A ship's lifting frame has legs that pivot in a welded outrigger on each side of its skid. This upright plate is the outrigger's middle wall. Positions are from the pivot axis, rearward and up.

- Carries a pivot boss, 220 mm outside, welded in on the axis.
- Worst load at the boss: about 460 kN, 45° down and rearward.
- Below: a bearing pad on the ship's deck, its top at -160.
- Front: a cross plate with its rear face at -270 and its top at -40.
- Above: a cover plate from 180 rearward, underside at +120.
- Rear: a 20 mm side web starts at 1490.
- Cross webs meet one face at 900 and 1400, the other at 330 and 1090.
- A 7 mm sensor cable in a rubber liner crosses at 165, level with the axis.
- Open deck, salt spray; 20 a year.

The plate must take the pivot load down to the deck and tie the outrigger's walls together. I cut it from 25 mm S355 plate, which welds readily to its neighbours. At the boss, 460 kN over 220 x 25 mm is 84 MPa.

The lower edge is straight at -160, so it stands on the bearing pad. The top runs level at +120 under the cover plate. Around the boss it rises to a 140 mm radius, which leaves 30 mm of steel above the hole. From there it slopes down to the front plate's top at -40.

The boss hole is 220.2 mm, enough to slip the boss in for welding. The cable hole is 25 mm and leaves 42 mm of plate to the boss. The plate is too long to tumble, so its outline is ground to a 0.5 mm chamfer that holds paint.

The part in CadQuery (millimetres):

```python
"""Middle cheek. x runs rearward from the pivot axis; z runs up from the ship's deck, 170 below that axis."""

import math
import cadquery as cq

PIVOT_Z = 170
PLATE = 20
CHEEK = 25
SEAM = 0.2  # a cut hole is this much wider than the boss that is welded into it
EDGE_BREAK = 0.5  # plates too long to be tumbled have their cut edges ground off
SENSOR_HOLE = 25
FRONT = -290
STEP_X = 1490
SKID_Z = 10
SENSOR_WAY = (165, PIVOT_Z)
OUTRIGGER_TOP = 290
NOSE_Z = 130
HUMP_R = 140
PIVOT_D = 220


def hump_tangent(x, z, side):
    """The point where a line from (x, z) touches the hump; side is 1 or -1, anticlockwise or clockwise of (x, z)."""
    way = math.atan2(z - PIVOT_Z, x)
    turn = way + side * math.acos(HUMP_R / math.hypot(x, z - PIVOT_Z))
    return HUMP_R * math.cos(turn), PIVOT_Z + HUMP_R * math.sin(turn)


def make_middle_cheek():
    start = FRONT + PLATE
    return (
        cq.Workplane("XZ")
        .moveTo(start, SKID_Z)
        .lineTo(STEP_X, SKID_Z)
        .lineTo(STEP_X, OUTRIGGER_TOP)
        .lineTo(HUMP_R, OUTRIGGER_TOP)
        .lineTo(*hump_tangent(HUMP_R, OUTRIGGER_TOP, 1))
        .threePointArc((0, PIVOT_Z + HUMP_R), hump_tangent(start, NOSE_Z, -1))
        .lineTo(start, NOSE_Z)
        .close()
        .extrude(CHEEK / 2, both=True)
        .faces("|Y")
        .edges()
        .chamfer(EDGE_BREAK)
        .faces("<Y")
        .workplane(origin=(0, 0, 0))
        .pushPoints([(0, PIVOT_Z)])
        .hole(PIVOT_D + SEAM)
        .pushPoints([SENSOR_WAY])
        .hole(SENSOR_HOLE)
    )


result = make_middle_cheek()
```
